- Holds a magnet sheet, 25.1 in diameter and 1.5 thick, that prints a disc on a magnetic drawing panel. The sheet must lie flat on the panel, and its edge must be out of reach of fingernails.
- 200,000 a year, moulded in tools that open straight; a gate can be trimmed only at an outside edge or tip.
- Stored in a round pocket, sheet downward. Depths from the board's face: floor 18.7; pocket 29.4 across at the face, 28.7 at the floor.
- Two opposite spring lips leave 27.4 between them at depth 14.2; behind that their faces slope outward, 25 degrees from the axis.
- A child of three pulls it out with finger and thumb.

The pocket sets the sole: 28.4 mm across and 3.2 thick, so that it goes under the lips with about 0.2 mm to spare and is held by 0.5 mm on each side.

The sheet is glued into a recess 1.4 mm deep. It stands 0.1 mm proud and so touches the panel first, while a 1.5 mm rim hides its edge. The web above is 1.8 mm.

For finger and thumb there is a grip 12 mm in diameter and 21 high. It leaves over 7 mm all round in the pocket and stands 5.6 mm above the board's face. It is hollow, with a 1.8 mm wall, because a solid one would sink and cool slowly; the magnet closes the hollow.

ABS is injected at the grip's tip. A gate on the sole's edge would leave a stub where the pocket has under 0.2 mm of play. Two degrees of draft release the grip.

CAD program (CadQuery, mm):

```python
"""Round stamp."""

import math
import cadquery as cq

wall = 1.8
rib = 1.5
slope = 1
pocket_floor = 18.7
round_r = 14.7
stamp_play, sheet_t, sheet_sunk, stamp_grip_d, stamp_grip_h = 0.5, 1.5, 1.4, 12, 21
sole, stamp_top = pocket_floor - sheet_t + sheet_sunk, pocket_floor - sheet_t - wall


def prism(r, z0, z1, angle=slope, end_r=0):
    """A drafted round extrusion: it has the radius r at z0, and narrows down to z1, where end_r rounds its edge."""
    height = z0 - z1
    end = r - height * math.tan(math.radians(angle))
    part = cq.Workplane(obj=cq.Solid.makeCone(end, r, height, cq.Vector(0, 0, z1)))
    if end_r:
        part = part.faces("<Z").edges().fillet(end_r)
    return part


result = (
    prism(round_r - stamp_play, sole, stamp_top)
    .union(prism(stamp_grip_d / 2, stamp_top, stamp_top - stamp_grip_h, 2, 4.5))
    .edges("%CIRCLE")
    .filter(lambda e: abs(e.radius() - stamp_grip_d / 2) < 0.001)
    .fillet(1)
    .cut(prism(round_r - stamp_play - rib, sole, sole - sheet_sunk))
    .cut(prism(stamp_grip_d / 2 - wall, stamp_top + wall, stamp_top - stamp_grip_h + wall, 2, 4.5 - wall))
)
```
